- Job: one of two bars that carry a flat painting bed, one under each long edge. The two sides are mirror images.
- Datum: the bar's middle; x runs along it.
- End plates: 10 mm thick, between x = 375 and 385 at each end. Each has a notch open downwards, 40.6 mm wide and 28 mm deep, with an M4 thread in its ceiling at x = ±380.
- Bed posts stand on top at x = -25 and 231, held by M5 screws from below.
- Levelling screws M5 work at x = -138, -115, 86 and 136.
- Posts and levelling screws are all 12.5 mm outside the bar's centre line.
- Load: 12 N of bed, and 3 N from a brush.
- Wet paint. Two a year.

A 40 x 10 mm flat of aluminium 6061-T6 fits the notches with 0.6 mm of room for stock tolerance and coating. Sawn to 770 mm, it ends flush with the outer faces of the end plates.

Laid flat, it sags about 0.6 mm under the bed and its own 8 N. The levelling screws take the bow out of the plate. What matters in use is the brush: 3 N at mid-span moves the bar 0.12 mm.

Both sides use the same piece, since turning one over mirrors it. That works only if every hole goes straight through with no countersink, so all eight do:

- 4.5 mm at x = ±380 for the end screws
- 5.5 mm for the two post screws
- M5 threads for the four levelling screws

The bar is anodised black against the paint.

The part in build123d (millimetres):

```python
"""Bed bar. Origin: middle of its top face; -y is the outside. The bar on the other side is turned over."""

from build123d import *

PZ = (0, 0, 1)
SIDES = (-1, 1)
CLEARANCE = {3: 3.4, 4: 4.5, 5: 5.5, 6: 6.6, 8: 9}
FRAME_L = 770
PLATE_T = 10
BAR_END = FRAME_L / 2 - PLATE_T / 2
BED_BAR_W = 40
BED_BAR_T = 10
BED_POST_X, BED_POST_OUT, JACK_X = (-25, 231), 12.5, (-138, -115, 86, 136)
DOWN = (Align.CENTER, Align.CENTER, Align.MAX)


def mouths(places, out):
    """Places on a face that looks along out."""
    return Locations(*[Plane(place, z_dir=out) for place in places])


def drilled(places, out, d, depth):
    with mouths(places, out):
        Cylinder(d / 2, depth, align=DOWN, mode=Mode.SUBTRACT)


with BuildPart() as bar:
    Box(FRAME_L, BED_BAR_W, BED_BAR_T, align=DOWN)
    drilled([(s * BAR_END, 0, 0) for s in SIDES], PZ, CLEARANCE[4], BED_BAR_T)
    drilled([(x, -BED_POST_OUT, 0) for x in BED_POST_X], PZ, CLEARANCE[5], BED_BAR_T)
    drilled([(x, -BED_POST_OUT, 0) for x in JACK_X], PZ, 5, BED_BAR_T)

result = bar.part
```
